- Upper half of a toy robot's posable arm, in plain view. 40,000 a year, two per robot.
- Datum: the shoulder axis; the arm hangs down from it.
- Shoulder: turns on a 2.0 mm journal and rubs against a 2.8 mm step behind it. A coil spring, 4.4 mm outside, presses on the front with 21 N.
- A round sheet cap, 14 mm across, sits on the front over the spring and turns with the arm. It has two tabs, 3 mm wide and 0.25 mm thick, 6.9 mm above and below the axis, to be folded behind the arm.
- Elbow, 32 mm below: an eyelet with a 5.0 mm tube joins a forearm strip 21 mm wide, which lies on the front face and folds by hand.
- Handled often, in dry rooms.

This arm only has to join two pivots and carry a cap, so a flat strip does it. I stamp it from 0.5 mm DC01, with holes, slots and outline in one stroke so that their places hold. It is then tumbled, since fingers touch its edges, and nickel-plated.

The strip is 21 mm wide with full round ends centred on the pivots. It matches the forearm, so the edges line up when the arm hangs straight.

The shoulder hole is 2.1 mm: it runs on the 2.0 mm journal but cannot pass the 2.8 mm step, which gives the friction face. The elbow hole is 5.1 mm, so the eyelet drops in before it is rolled.

Two slots, 3.4 × 0.8 mm, lie above and below the shoulder for the cap's tabs. Their 0.4 mm of spare length lets the cap go on by hand.

The model, in CadQuery:

```python
"""Upper arm."""

import cadquery as cq

TIN = 0.25
SLOT_L, SLOT_W = 3.4, 0.8
ARM_W = 21
ARM_T = 0.5
UPPER_ARM_L = 32
CUP_D = 14
ARM_EYELET = dict(bore=4.5, tube=5, head=9, dome=0.7, roll=7.5, grip=2 * ARM_T)
ARM_HOLE = ARM_EYELET["tube"] + 0.1  # the eyelet drops in before it is rolled
RUN_D = 2.1


def slots(places, size=(SLOT_L, SLOT_W)):
    """Tab slots at (x, y)."""
    return (
        cq.Workplane("XY")
        .pushPoints(places)
        .rect(*size)
        .extrude(ARM_T)
        .edges("|Z")
        .fillet(0.15)
    )


def arm_strip(length, upper_hole):
    return (
        cq.Workplane("XY")
        .moveTo(0, -length / 2)
        .slot2D(length + ARM_W, ARM_W, 90)
        .moveTo(0, 0)
        .circle(upper_hole / 2)
        .moveTo(0, -length)
        .circle(ARM_HOLE / 2)
        .extrude(ARM_T)
    )


arm = arm_strip(UPPER_ARM_L, RUN_D).cut(
    slots([(0, y * (CUP_D - TIN - 0.2) / 2) for y in (-1, 1)])
)

result = arm
```
